At the tip of a pen plotter's arm, this bracket holds the idler that turns the pen head's belt round, and it also stops the head at the end of its travel. From the idler's upright axis, with y pointing back along the arm, the arm is 20 mm wide, ends at y = 9 mm and has a slot for M3 nuts in its underside; the idler, with 15 mm flanges, turns on an M3 bolt above the level of that underside, and the bracket must move about 2 mm along y to tighten the belt, whose drive force peaks at 23 N. The head has to stop at y = 28 mm on the edge of its own 3 mm plate, which passes 11 to 14 mm to the -x side just below the arm, while a roller 8 mm wide under the arm's centre reaches y = 27.8 mm at 2 mm below the arm, and y = 27 mm at 5.5 mm below it; 2,000 brackets a year, for indoor use.

Fixing, idler bolt and stop all meet one plane just under the arm, so one flat piece does all three jobs: 2 mm DC01 steel, laser cut, tumbled and nickel plated.

It is as wide as the arm, 20 mm, with a round nose that reaches 7 mm beyond the idler's axis. The idler's bolt passes through a 3.4 mm hole. Two M3 screws at y = 13 and 22 mm hold the plate to the arm. Their holes are slots 2 mm longer than wide, so the whole plate slides out to tighten the belt and is then clamped.

The stop is a lug 6 mm long that sticks out to x = -14 mm, past the arm's side, where the edge of the head's plate meets it squarely. Without more, the roller would strike the same edge 0.2 mm before the plate does. A relief 9 mm wide and 1.5 mm deep leaves it free, so the blow never lands on the roller.

The model, in build123d:

```python
"""Idler plate."""

from build123d import *

CUT = Mode.SUBTRACT
CLEAR = {2: 2.4, 2.5: 2.9, 3: 3.4, 4: 4.5, 5: 5.5}
CELL = 20
HALF = CELL / 2
IDLER_PLATE_L = 28
IDLER_PLATE_NOSE = 7
IDLER_PLATE_T = 2
STOP_LUG, ROLLER_RELIEF = 6, (9, 1.5)  # the head plate stops on a lug of the idler plate, with its roller clear
IDLER_SCREWS, IDLER_SLOT = (13, 22), 2  # from the idler; the slots tension the belt
HEAD_W0, HEAD_T = 11, 3
HEAD_FACE = HEAD_W0 + HEAD_T


def drill(d, places):
    """Round holes in the sketch that is being drawn."""
    with Locations(*places):
        Circle(d / 2, mode=CUT)


with BuildPart() as plate:
    with BuildSketch() as outline:
        with Locations((0, HALF - IDLER_PLATE_NOSE)):
            Rectangle(CELL, IDLER_PLATE_L + IDLER_PLATE_NOSE - HALF, align=(Align.CENTER, Align.MIN))
            Circle(HALF)
        with Locations((0, IDLER_PLATE_L)):
            Rectangle(HEAD_FACE, STOP_LUG, align=Align.MAX)
            Rectangle(*ROLLER_RELIEF, align=(Align.CENTER, Align.MAX), mode=CUT)
        fillet(outline.vertices().filter_by_position(Axis.Y, IDLER_PLATE_L - STOP_LUG, IDLER_PLATE_L), 0.6)
        drill(CLEAR[3], [(0, 0)])
        with Locations(*[(0, y) for y in IDLER_SCREWS]):
            SlotCenterToCenter(IDLER_SLOT, CLEAR[3], rotation=90, mode=CUT)
    extrude(amount=IDLER_PLATE_T)

result = plate.part
```
